Needed: a hold-down across the tops of two 6.4 kg batteries that stand side by side in a mobile robot, together 154 mm wide. From the middle between them, an M6 tie rod rises 90 mm to each side; lock nuts on the rods press the part down, and a fitter turns them from above with a socket spanner. Allow for knocks of 3 g upward, 380 N in all, and keep within 35 mm above the batteries, where a deck begins, and within 60 mm of the rods' line towards the terminals. On that side a deck post of 16 mm diameter stands close to each rod, its axis 26 mm from the rods' line and 89 mm from the middle, so the part's ends have only 18 mm there.

The part is a beam pulled down at its ends and pushed up by the batteries between. With 190 N at each rod the moment in the middle is 190 × (90 − 38.5) = 9.8 N m.

A flat strip 32 × 2 mm would bend, with a second moment of only 21 mm⁴. The same sheet with its edges turned up to 11 mm has about 960 mm⁴, and the stress is 9,800/120 = 82 MPa, well inside mild steel's yield. So it is a channel, laser-cut from 2 mm steel, bent twice and zinc-plated.

The edges point up, which gives the batteries a flat face. Between them there is 28 mm of room for nut and socket. The strap is 202 mm long, with a 6.6 mm hole for each rod. It reaches 16 mm to each side of the rods' line, and so passes the posts with a gap of 2 mm.

CAD program (CadQuery, mm):

```python
"""Battery strap."""

import cadquery as cq

TIE_X = 90
SHEET_T = 2
SIDES = (1, -1)
CLEAR = {3: 3.4, 4: 4.5, 5: 5.5, 6: 6.6, 8: 9}

t, half = SHEET_T, 15
length, height = 2 * (TIE_X + 11), 11

channel = (
    cq.Workplane("XY", origin=(0, 0, t))
    .box(length, 2 * half - t, height - t, centered=(True, True, False))
    .edges("|X and <Z")
    .fillet(t)
)

strap = (
    cq.Workplane("XY")
    .box(length, 2 * half + t, height, centered=(True, True, False))
    .edges("|X and <Z")
    .fillet(2 * t)
    .cut(channel)
    .faces("<Z")
    .workplane(origin=(0, 0, 0))
    .pushPoints([(s * TIE_X, 0) for s in SIDES])
    .hole(CLEAR[6])
)

result = strap
```
